In our glue valve one flexible piece both seals the glue from the air side and shuts the outlet. It handles instant and anaerobic glue at up to 4.5 bar, and mustn't stick to either.

Heights count from the joint between air body and fluid chamber, on the valve's axis. In the chamber: a recess 12 across and 1.2 deep for clamping, then a dish 8 across, whose flat floor at 2.5 deep is the seat. The outlet, 1.5 across, is in its middle; the inlet, 1.8 across, lies 2.9 off the axis and must stay open. Above the joint is free room, 8 across.

A steel stem, 6 across, with an M2 thread 5 deep in its end, works the piece. Shut, its end is level with the joint; open, it has lifted 0.9 mm, and it must pull the piece with it. Expect 300 a year, plus spares.

Silicone suits both jobs: glue doesn't stick to it, and it stretches. I mould it in one piece round an M2 screw with a 3 mm head, which screws into the stem so that the piece is lifted, not just released.

The rim is 1.5 mm thick in a recess of 1.2, so clamping squeezes it by 20% and seals the joint. In the middle a nose reaches 2.8 mm down to a seat at 2.5. The 0.3 mm of squeeze shuts the outlet, and the stem's stop keeps it from being crushed. The nose tapers to 3.6 mm across at the tip: wide over the 1.5 mm outlet, yet short of the inlet's edge, 2 mm off the axis.

Between nose and rim a web, 0.6 mm thick and 1.6 mm wide, does the bending. A lift of 0.9 mm stretches it by about 15%. The upper side is flat, so the mould parts there.

The part in CadQuery (millimetres):

```python
"""Diaphragm."""

import cadquery as cq

DIAPHRAGM_D = 12
DIAPHRAGM_T = 0.6
RIM_SEAT = 1.2
DISH_D = 8
SEAT_Z = 2.5
SQUEEZE = 0.3
STUD_L, STUD_IN = 5, 0.8  # M2


def make_diaphragm_stud():
    seat = cq.Workplane("XY", origin=(0, 0, -STUD_IN))
    head = seat.circle(3 / 2).extrude(-0.6)
    return seat.circle(2 / 2).extrude(STUD_L).union(head)


rim, nose, web = -RIM_SEAT - SQUEEZE, -SEAT_Z - SQUEEZE, -DIAPHRAGM_T
# rim and nose are drawn unsqueezed; the glue does not stick to silicone
diaphragm = (
    cq.Workplane("XZ")
    .polyline(
        [
            (0, 0),
            (DIAPHRAGM_D / 2 - 0.1, 0),
            (DIAPHRAGM_D / 2 - 0.3, rim),
            (DISH_D / 2 + 0.2, rim),
            (DISH_D / 2, web),
            (2.4, web),
            (1.8, nose),
            (0, nose),
        ]
    )
    .close()
    .revolve(360, (0, 0), (0, 1))
    .cut(make_diaphragm_stud())
)

result = diaphragm
```
